A drone's satellite antenna and compass stand on a tube of 8 mm outside and 6 mm bore, which must lift out for transport repairs after one screw is loosened from the rear; this piece, 400 a year, holds the tube's lower end upright on the bottom plate. Taking the tube's axis and the plate's top face as datum, the plate has three 3.4 mm holes on an 11 mm radius, one of them to the rear, for M3 x 8 screws from below through its 2 mm, and a 5 mm drain in the centre; a second plate 44 mm up steadies the tube in an 8.2 mm hole, and the tube has a 3.1 mm hole in its rear wall, 12 mm above its end. A knock on the antenna reaches the foot as about 75 N sideways, and rain and spray run down inside.

All the working faces are round about one axis, so the foot is turned from 6061 bar, then drilled and tapped in a jig and anodised. Aluminium also keeps magnetic metal away from the compass.

A 30 mm flange, 6 mm thick, takes the three M3 threads at full depth. Above it a 14 mm neck rises to 28 mm, well under the second plate. Its 8.1 mm socket is 22 mm deep and leaves walls of almost 3 mm, ample for 75 N.

The socket's floor is a 6 mm step at the flange's top. The tube rests there, while its bore drains on through the foot to the hole in the plate. One M3 thread enters from the rear, 18 mm above the plate, in line with the tube's hole. A set screw there passes the tube's rear wall and keys its height and heading together.

The model, in build123d:

```python
"""Mast foot."""

import math
from build123d import *

def sin(degrees):
    return math.sin(math.radians(degrees))


def cos(degrees):
    return math.cos(math.radians(degrees))


EDGE = 0.5  # lead-in chamfer
GLUE_GAP = 0.1
MAST_D = 8
MAST_BORE = 6
FOOT_D, FOOT_T, FOOT_NECK, FOOT_H, FOOT_SCREW_RADIUS = 30, 6, 14, 28, 11
FOOT_ANGLES = (90, 210, 330)
MAST_KEY_AT = 12
UP = (Align.CENTER, Align.CENTER, Align.MIN)


def half_section(outside, inside=()):
    """The section of a round piece about Z, from (diameter, z) steps that run upward."""
    bore = list(inside) or [(0, outside[0][1]), (0, outside[-1][1])]
    with BuildSketch(Plane.XZ) as section:
        Polygon(*[(d / 2, z) for d, z in [*outside, *bore[::-1]]], align=None)
    return section.sketch


def turned(x, y, angle):
    return x * cos(angle) - y * sin(angle), x * sin(angle) + y * cos(angle)


FOOT_SCREWS = [turned(FOOT_SCREW_RADIUS, 0, a) for a in FOOT_ANGLES]
MAST_SEAT = MAST_D + GLUE_GAP
FOOT_OUTSIDE = [(FOOT_D - 2 * EDGE, 0), (FOOT_D, EDGE), (FOOT_D, FOOT_T - EDGE), (FOOT_D - 2 * EDGE, FOOT_T), (FOOT_NECK, FOOT_T), (FOOT_NECK, FOOT_H - 1), (FOOT_NECK - 2, FOOT_H)]
FOOT_INSIDE = [(MAST_BORE, 0), (MAST_BORE, FOOT_T), (MAST_SEAT, FOOT_T), (MAST_SEAT, FOOT_H - EDGE), (MAST_SEAT + 2 * EDGE, FOOT_H)]

with BuildPart() as foot:
    revolve(half_section(FOOT_OUTSIDE, FOOT_INSIDE), Axis.Z)
    with Locations(*FOOT_SCREWS):
        Hole(3 / 2)
    with Locations(Plane((0, 0, FOOT_T + MAST_KEY_AT), z_dir=(0, 1, 0))):
        Cylinder(3 / 2, FOOT_NECK, align=UP, mode=Mode.SUBTRACT)

result = foot.part
```
